This piece joins a cantilever arm to the rear post of an open 19 inch rack. Sizes are from its centre, x outboard and y up, on the post's face.

- Post: two M6 screws at x = -20.5, y = ±36.51 mm. The rack's opening starts at x = -28.05 and must stay clear.
- Arm: its flat foot covers x = 8 to 24, y = ±24.75 mm, on the side away from the post. Two bought 8-32 clinch studs hold it, at x = 16.5, y = ±9 mm. Their heads are 6 mm across and 0.3 mm high; they need sheet of at least 1 mm and at most 80 HRB.
- The piece must lie flat on the post and fit either way round.
- Load from the arm: 75 N down at x = 26 mm, with 13.5 N m tipping its top away from the post.
- Dry indoor rooms; black.
- 4,000 a year, from a sheet-metal shop without a dedicated die set.

Fitting either way round makes the plate symmetric: rack holes at x = ±20.5 mm and stud holes at x = ±16.5 mm, four of each. The sides end 7.5 mm beyond the rack holes, at the edge of the opening, so the plate is 56 mm wide.

I take 1.9 mm cold-rolled HC340LA to EN 10268, ordered at 80 HRB at most for the studs. Turret punch and press brake suit the quantity without a die set. The studs are pressed in from the post's side; each hole shows the sunk 6 mm seat for the head, and the ring of sheet that flows into the stud's groove.

The load enters 37 mm from the screws, and a flat sheet would flex across that span. Lips along the top and bottom, 7 mm high overall, stiffen it and turn away from the post. The 92 mm height leaves 2 mm between the rack holes and the bends. That is tight, and the holes may pull slightly oval; at 8 mm they have room for it. The plate is powder coated after the studs are in, with their threads capped so that the nuts still run on.

The part in CadQuery (millimetres):

```python
"""Adapter plate. Rack face on z = 0, lips and studs toward +z. The stud holes are plain until the studs are pressed in."""

import cadquery as cq

T = 1.9  # 14 gauge
BEND_R = 1.6  # inside all bends
PLATE_W, PLATE_H, LIP = 56, 92, 7
RACK_ROWS = 73.025  # EIA-310: 1U + 12.7 + 15.875
RACK_EDGE = 7.5  # EIA-310: a post's holes lie 7.55 outside the 450 opening, which the plate leaves free
RACK_HOLE = 8  # for two M6 rack screws in the column away from the arm; the arm stands outboard
STUD_COLUMNS, STUD_ROWS = 33, 18
THREAD_D = 4.17
STUD_L = 12.7
STUD_POINT = 0.5
HEAD_D, HEAD_H = 6, 0.3  # flush with the rack face, under the plate's black coat; drawn uncoated
GROOVE_D, GROOVE_W, GROOVE_Z = 3.4, 0.7, 0.5  # the sheet that the head displaces fills it
RACK_HOLES = [(i * (PLATE_W / 2 - RACK_EDGE), j * RACK_ROWS / 2) for i in (1, -1) for j in (1, -1)]
STUDS = [(i * STUD_COLUMNS / 2, j * STUD_ROWS / 2) for i in (1, -1) for j in (1, -1)]


def channel(height, leg):
    """Section of a sheet with both edges bent up; its back lies on the y axis."""
    outer_r = BEND_R + T
    return (
        cq.Workplane("YZ")
        .moveTo(-height / 2, leg)
        .vLineTo(outer_r)
        .tangentArcPoint((outer_r, -outer_r))
        .hLineTo(height / 2 - outer_r)
        .tangentArcPoint((outer_r, outer_r))
        .vLineTo(leg)
        .hLine(-T)
        .vLineTo(outer_r)
        .tangentArcPoint((-BEND_R, -BEND_R))
        .hLineTo(-height / 2 + outer_r)
        .tangentArcPoint((-BEND_R, BEND_R))
        .vLineTo(leg)
        .close()
    )


def make_stud():
    """Flush-head clinch stud, head on z = 0."""
    return (
        cq.Workplane("XZ")
        .polyline([
            (0, 0),
            (HEAD_D / 2, 0),  # without the fine ribs under it
            (HEAD_D / 2, HEAD_H),
            (THREAD_D / 2, HEAD_H),
            (THREAD_D / 2, GROOVE_Z),
            (GROOVE_D / 2, GROOVE_Z),
            (GROOVE_D / 2, GROOVE_Z + GROOVE_W),
            (THREAD_D / 2, GROOVE_Z + GROOVE_W),
            (THREAD_D / 2, STUD_L - STUD_POINT),
            (THREAD_D / 2 - STUD_POINT, STUD_L),
            (0, STUD_L),
        ])
        .close()
        .revolve(360, (0, 0), (0, 1))
    )


clinched = True

plate = channel(PLATE_H, LIP).extrude(PLATE_W / 2, both=True)
plate = plate.cut(cq.Workplane("XY").pushPoints(RACK_HOLES).circle(RACK_HOLE / 2).extrude(T))

stud_points = cq.Workplane("XY").pushPoints(STUDS)
if clinched:
    plate = plate.cut(stud_points.eachpoint(make_stud().val()))
else:
    plate = plate.cut(stud_points.circle(THREAD_D / 2).extrude(T))

result = plate
```
